A robot's display head needs its front and top, which hold the screen, a camera turret and the start button. The head's side walls, 1.5 mm thick and 208 mm apart outside, give the profile: measured back from the lower front edge, the top runs level from 44 to 127 mm at a height of 104 mm, and the rear slopes down from there at 59 degrees. The screen's glass is 200 × 104 mm and is bonded on by its border; its body behind the glass is 175 × 79 mm. The turret is 64 mm across on an M12 stud, and the button has a 12 mm thread. A removable back is screwed on along the upper rear edge with two M3 screws, 85 mm either side of the middle. The robot works in disinfectant mist, and 500 are built a year.

Front and top are one piece, so no seam runs along the edge above the screen, where mist could enter. The seams with the side walls run 2.5 mm beside the glass, and need a weld without gaps. It is laser-cut from 1.5 mm aluminium, folded twice, welded between the side walls and powder-coated with them. Its width is therefore 205 mm.

The front face is 113 mm long on its slope, which takes the 104 mm glass with about 4 mm above and below. The window is 176 × 80 mm: half a millimetre round the screen's body, and a bonding border of 12 mm all round under the glass.

The turret's hole lies 88 mm back, so its 64 mm foot stands wholly on the 83 mm deep top and clear of both folds. The button sits beside it, 72 mm off the middle.

Behind the top the sheet folds down into a 17 mm lip along the slope of the back. Two pressed-in M3 nuts, 10.5 mm below the edge, take the cover's upper screws. The front's lower end is cut square to its slope: the outer corner stops 0.6 mm above the head's underside, and the inner corner lies level with it, 0.6 mm in front of the head's floor, whose upper edge meets the sheet's inside.

The part in CadQuery (millimetres):

```python
"""Head hood."""

from math import atan2, cos, hypot, sin, tan
import cadquery as cq

CLEARANCE = {3: 3.4, 4: 4.5, 5: 5.5, 6: 6.6, 8: 9, 12: 12.5}
CLINCH = {3: (4.2, 6.3, 1.5), 4: (5.4, 7.9, 2), 5: (6.4, 8.7, 2)}  # hole, body, height
SKIN = 1.5


def pairs(*points):
    """Each point and its twin across the robot's middle."""
    return [(side * x, y) for x, y in points for side in (1, -1)]


HEAD_W = 208
HEAD_H, HEAD_DEPTH, HEAD_TOP = 104, 190, (44, 127)  # the floor is level
BACK_L = hypot(HEAD_DEPTH - HEAD_TOP[1], HEAD_H)
FACE_ANGLE, BACK_ANGLE = atan2(HEAD_H, HEAD_TOP[0]), atan2(HEAD_H, HEAD_DEPTH - HEAD_TOP[1])
SCREEN_WINDOW = (176, 80)
BACK_LIPS, BACK_SCREWS = (17, 22), pairs((85, BACK_L / 2 - 10.5), (85, 15 - BACK_L / 2))
TURRET_Y = 88
BUTTON_AT, BUTTON_HOLE = (-72, 100), 12.4

FACE_RUN, FACE_RISE = cos(FACE_ANGLE), sin(FACE_ANGLE)
BACK_RUN, BACK_RISE = cos(BACK_ANGLE), sin(BACK_ANGLE)
HEAD_FACE = cq.Plane(
    origin=(0, HEAD_TOP[0] / 2, HEAD_H / 2), xDir=(1, 0, 0), normal=(0, -FACE_RISE, FACE_RUN)
)
HEAD_BACK = cq.Plane(
    origin=(0, (HEAD_TOP[1] + HEAD_DEPTH) / 2, HEAD_H / 2), xDir=(-1, 0, 0), normal=(0, BACK_RISE, BACK_RUN)
)

lip = (HEAD_TOP[1] + BACK_LIPS[0] * BACK_RUN, HEAD_H - BACK_LIPS[0] * BACK_RISE)
foot = (0.6 * HEAD_TOP[0] / HEAD_H, 0.6)

# The folded sheet: outer skin from lip to foot, then back along the inner skin
hood = (
    cq.Workplane("YZ")
    .polyline([
        lip,
        (HEAD_TOP[1], HEAD_H),
        (HEAD_TOP[0], HEAD_H),
        foot,
        (foot[0] + SKIN * FACE_RISE, foot[1] - SKIN * FACE_RUN),
        (HEAD_TOP[0] + SKIN * tan(FACE_ANGLE / 2), HEAD_H - SKIN),
        (HEAD_TOP[1] - SKIN * tan(BACK_ANGLE / 2), HEAD_H - SKIN),
        (lip[0] - SKIN * BACK_RISE, lip[1] - SKIN * BACK_RUN),
    ])
    .close()
    .extrude(HEAD_W / 2 - SKIN, both=True)
)
hood = hood.edges("|X and >>Z[-2]").fillet(SKIN)  # inside of the bends
hood = hood.edges("|X and >Z").fillet(2 * SKIN)  # outside of the bends

# Screen window
window = cq.Sketch().rect(*SCREEN_WINDOW).vertices().fillet(3)
hood = hood.cut(cq.Workplane(HEAD_FACE).placeSketch(window).extrude(-SKIN))

# Turret and button holes
top = cq.Workplane("XY", origin=(0, 0, HEAD_H))
hood = hood.cut(top.center(0, TURRET_Y).circle(CLEARANCE[12] / 2).extrude(-SKIN))
hood = hood.cut(top.center(*BUTTON_AT).circle(BUTTON_HOLE / 2).extrude(-SKIN))

# Clinch holes in the back lip
hood = hood.cut(
    cq.Workplane(HEAD_BACK).pushPoints(BACK_SCREWS[:2]).circle(CLINCH[3][0] / 2).extrude(-SKIN)
)

result = hood
```
